Please close the ends of a low slide cover on a gluing machine, so that drips and paper dust stay out. Datum: the slide's centreline, at deck height, on the outer face of the end block.

The block is 154.6 mm wide, reaches from 2 to 31.5 mm above the deck, and has M3 threads at ±25 mm, 12 mm up. The slide's cover is 157.6 mm wide outside, its top is at 32.7 mm, and it stops 1.3 mm short of the datum face. Bars under the moving table pass on both sides, 83 mm from the centreline. The slide is levelled apart from the deck, so this part must not touch the deck. Behind it at one end sits a belt adjuster, so it comes off with a hand tool. 800 a year.

A shallow channel closes the end face and laps over the cover's sides; on top, the end block lies under the joint. It is laser-cut from 1.2 mm steel, bent twice and powder coated; 800 a year doesn't pay for a press tool.

Outside it is 160.6 mm wide. That leaves 0.3 mm between each leg and the cover, and 2.7 mm to the passing bars. The legs are 18 mm long and overlap the cover by 15.5 mm, so the 1.3 mm gap at its end isn't open to drips from the side.

The part is 30.7 mm high. Its top is flush with the cover, and its lower edge stays 2 mm above the deck, like the block. Two 3.4 mm holes take M3 screws into the block, and with those out the belt adjuster is free.

CAD program (build123d, mm):

```python
"""Y end cap. Y points out of the slide and Z up; y = 0 is the cap's outer face, so the datum on the end block lies at y = -1.2."""

from build123d import *

def pm(half, middle=0):
    """The two values that lie half to each side of middle."""
    return (middle - half, middle + half)


def grid(first, second):
    return [(a, b) for a in first for b in second]


SHEET = 1.2
CLEAR = {3: 3.4, 4: 4.5, 5: 5.5, 6: 6.6, 8: 9}
Y_CAP_W = 80
Y_COVER_Z = 31.5
Y_CAP_SCREWS = grid(pm(25), [12])
DECK_PLAY = 2
CUT = Mode.SUBTRACT
WAYS = {"+x": (1, 0, 0), "-x": (-1, 0, 0), "+y": (0, 1, 0), "-y": (0, -1, 0), "+z": (0, 0, 1), "-z": (0, 0, -1)}
TURNS = {"+x": (0, 90, 0), "-x": (0, -90, 0), "+y": (-90, 0, 0), "-y": (90, 0, 0), "+z": (0, 0, 0), "-z": (180, 0, 0)}


def spots(way, level, points):
    """Places on the face at level that looks that way; points are the two other coordinates."""
    k = "xyz".index(way[1])
    return [Location((*p[:k], level, *p[k:]), TURNS[way]) for p in points]


def outline(points):
    """A sketch through points (a, b) or (a, b, corner radius)."""
    with BuildSketch() as sketch:
        with BuildLine():
            Polyline(*[p[:2] for p in points], close=True)
        make_face()
        for a, b, radius in (p for p in points if len(p) > 2):
            fillet(sketch.vertices().sort_by_distance((a, b, 0))[0], radius)
    return sketch.sketch


def folded(line, t=SHEET, radius=None):
    """The section of a bent sheet; the metal lies left of the line."""
    radius = radius or t
    points = [Vector(*p) for p in line]
    runs = [(b - a).normalized() for a, b in zip(points, points[1:])]
    near, far = [], []
    for p, a, b in zip(points, [runs[0], *runs], [*runs, runs[-1]]):
        q = p + Vector(-a.Y - b.Y, a.X + b.X) * (t / (1 + a.dot(b)))
        turn = a.cross(b).Z
        radii = ((), ()) if abs(turn) < 1e-9 else ((radius + t,), (radius,))[:: 1 if turn > 0 else -1]
        near.append((p.X, p.Y, *radii[0]))
        far.append((q.X, q.Y, *radii[1]))
    return outline(near + far[::-1])


def prism(axis, span, sketch, mode=Mode.ADD):
    """Extrudes a sketch, drawn in the two other coordinates, over span along an axis."""
    low = min(span)
    plane = {"x": Plane.YZ.offset(low), "y": Plane.XZ.offset(-low), "z": Plane.XY.offset(low)}[axis]
    extrude(plane * sketch, amount=max(span) - low, dir=WAYS["+" + axis], mode=mode)


def drill(way, level, points, d, depth):
    with Locations(*spots(way, level, points)):
        Cylinder(d / 2, depth, align=(Align.CENTER, Align.CENTER, Align.MAX), mode=CUT)


with BuildPart() as cap:
    prism("z", (DECK_PLAY, Y_COVER_Z + SHEET), folded([(Y_CAP_W + 0.3, -18), (Y_CAP_W + 0.3, 0), (-Y_CAP_W - 0.3, 0), (-Y_CAP_W - 0.3, -18)]))
    drill("+y", 0, Y_CAP_SCREWS, CLEAR[3], SHEET)

result = cap.part
```
